Ten a year are needed of this upright, which joins the suspension, control box and beam of a hand-held bottle gripper. Heights are from its lower end. Two 20 mm square arms are welded to its front face, centred at 10 mm and 190 mm. Between them a control box is held by two flat plates, one welded to the front face and one clamped on the rear, centred at 104.5 mm. A hose connector sits on top, on a plug 16.94 mm across and 18 mm long with a 4 mm cross pin 10 mm down; the lower end takes a push-in cap. The hook pulls up with 212 N, 80 mm in front of the axis, and a shove on one handle adds 38 N m. It hangs in a wet bottling hall.

Both plates and both arms need flat faces, so the post is square tube, 20 x 20 x 2 mm and 200 mm long, in 304 for the wet hall.

The hook gives 212 N x 80 mm = 17 N m and the shove 38 N m. Even added directly, 55 N m on a section modulus of 725 mm³ is 76 MPa, under half of yield, so a larger tube would only add mass.

The post is sawn. The top is reamed to 17 mm, 20 mm deep, after welding, because the upper arm's weld lies right beside it and would draw a finished bore out of round. The raw bore is 16 mm square, so the seat cuts into all four walls and leaves 1.5 mm. A 4 mm hole across the top takes the spring pin.

Water gets in at the top and needs a drain. The bore's four corners reach 10.9 mm from the axis, and the plug's round head, 20 mm across, covers only 10 mm, so water runs down past the plug and would stand on a closed lower cap. The cap's designer is therefore asked for a 4 mm drain hole through its middle, drilled before it is pushed in.

The model, in CadQuery:

```python
"""Post."""

import cadquery as cq

TUBE_WALL, TUBE_R = 2, 3
SPRING_PIN_D = 4
POST = 20
POST_L = 200
POST_PIN_IN = 10
POST_SEAT = 17
SEAT_PAST = 2
POST_PLUG_L = 18


def square_bar(side, radius, length):
    return cq.Workplane("XY").rect(side, side).extrude(length).edges("|Z").fillet(radius)


post = (
    square_bar(POST, TUBE_R, POST_L)
    .cut(square_bar(POST - 2 * TUBE_WALL, TUBE_R - TUBE_WALL, POST_L))
    .faces(">Z")
    .workplane(origin=(0, 0, POST_L))
    .hole(POST_SEAT, POST_PLUG_L + SEAT_PAST)  # H7
)
pin_hole = (
    cq.Workplane("YZ", origin=(0, 0, POST_L - POST_PIN_IN))
    .circle(SPRING_PIN_D / 2)
    .extrude(POST, both=True)
)

result = post.cut(pin_hole)
```
